The domed plastic cap of a robot rests on one support at each side, above a flat head plate. From the plate's top face, the cap's two bosses end at height 131.5, 80 mm apart, with M4 threads that open downward. An upright steel flange on the plate has two M4 threads, also 80 mm apart, at height 14.5; its outer face lies 15 mm outboard of the bosses' line.

The cap goes on with this support already fitted to it, and hands reach the lower screws only from the robot's side. Someone may lean on one side of the cap with 300 N. Indoor use; 2,000 a year.

Hands reach the lower joint only from the side, so this is a tall plate that drops down outside the flange, with a short lip at the top under the bosses. One bend in 2 mm galvanised steel makes it.

The lower edge stands on the head plate, so a person's weight goes straight down into it and the side screws only hold it upright. As the bosses lie 16 mm inboard of the sheet's middle, 300 N bends it with 4.8 N m. At 104 mm wide, less two 4.5 mm holes, that gives about 76 MPa. Buckling needs over 2,000 N.

The width also puts 12 mm of sheet beyond each screw of the 80 mm pairs. The 4.5 mm holes leave a little play, which lets the moulded cap settle before its screws are tightened. The shape is the same end for end, so one part serves both sides when turned round.

CAD program (build123d, mm):

```python
"""Cap stay. z is the height above the ground, with the head plate's top face at 753.5; +x points outboard."""

from functools import cache
from build123d import *

FAR = 300
CUT, SIDES = Mode.SUBTRACT, (-1, 1)
STAY_X, STAY_TOP, STAY_Y = 165, 885, (-95, -15)
CAP_BOSSES = [(s * (STAY_X - 16), y) for s in SIDES for y in STAY_Y]
PLATE = 4
CLEAR = {3: 3.4, 4: 4.5, 5: 5.5, 6: 6.6, 8: 9}
SHEET = 2
DOOR_PLAY = 0.5  # raises the head plate, to give the robot's doors some play
HEAD_Z = 749 + DOOR_PLAY
HEAD_TOP = HEAD_Z + PLATE
STAY_W = 104
STAY_SCREW_Z = 768
STAY_PATH = [(STAY_X, HEAD_TOP), (STAY_X, STAY_TOP - SHEET / 2), (STAY_X - 25, STAY_TOP - SHEET / 2)]
STAY_MID = sum(STAY_Y) / 2
STAY_ROWS = [y - STAY_MID for y in STAY_Y]


def discs(d, spots):
    return [Pos(*spot) * Face(Wire.make_circle(d / 2)) for spot in spots]


def through(plane, faces, deep):
    """Cutters for faces sketched on a plane, to both its sides."""
    return [Solid.extrude(plane.offset(-deep) * face, plane.z_dir * 2 * deep) for face in faces]


def folded(plane, path, thick, width):
    """A strip bent along path, which is its middle, with an inside radius of one thickness."""
    runs = [(Vector(b) - Vector(a)).normalized() for a, b in zip(path, path[1:])]
    outs = [((a + b) / (1 + a.dot(b))).cross(Vector(0, 0, thick / 2)) for a, b in zip([runs[0], *runs], [*runs, runs[-1]])]
    face = Face(Wire.make_polygon([Vector(p) + o * s for s in SIDES for p, o in list(zip(path, outs))[::s]]))
    for corner, a, b in zip(path[1:], runs, runs[1:]):
        for radius, s in ((thick, 1), (2 * thick, -1)):
            face = face.fillet_2d(radius, [face.vertices().sort_by_distance(Vector(corner) + (b - a).normalized() * s * thick)[0]])
    return through(plane, [face], width / 2)[0]


@cache
def make_cap_stay():
    with BuildPart() as stay:
        add(folded(Plane.XZ, STAY_PATH, SHEET, STAY_W))
        add(through(Plane.XY.offset(STAY_TOP), discs(CLEAR[4], [(CAP_BOSSES[-1][0], y) for y in STAY_ROWS]), SHEET), mode=CUT)
        add(through(Plane.YZ, discs(CLEAR[4], [(y, STAY_SCREW_Z) for y in STAY_ROWS]), FAR), mode=CUT)
    return stay.part


result = make_cap_stay()
```
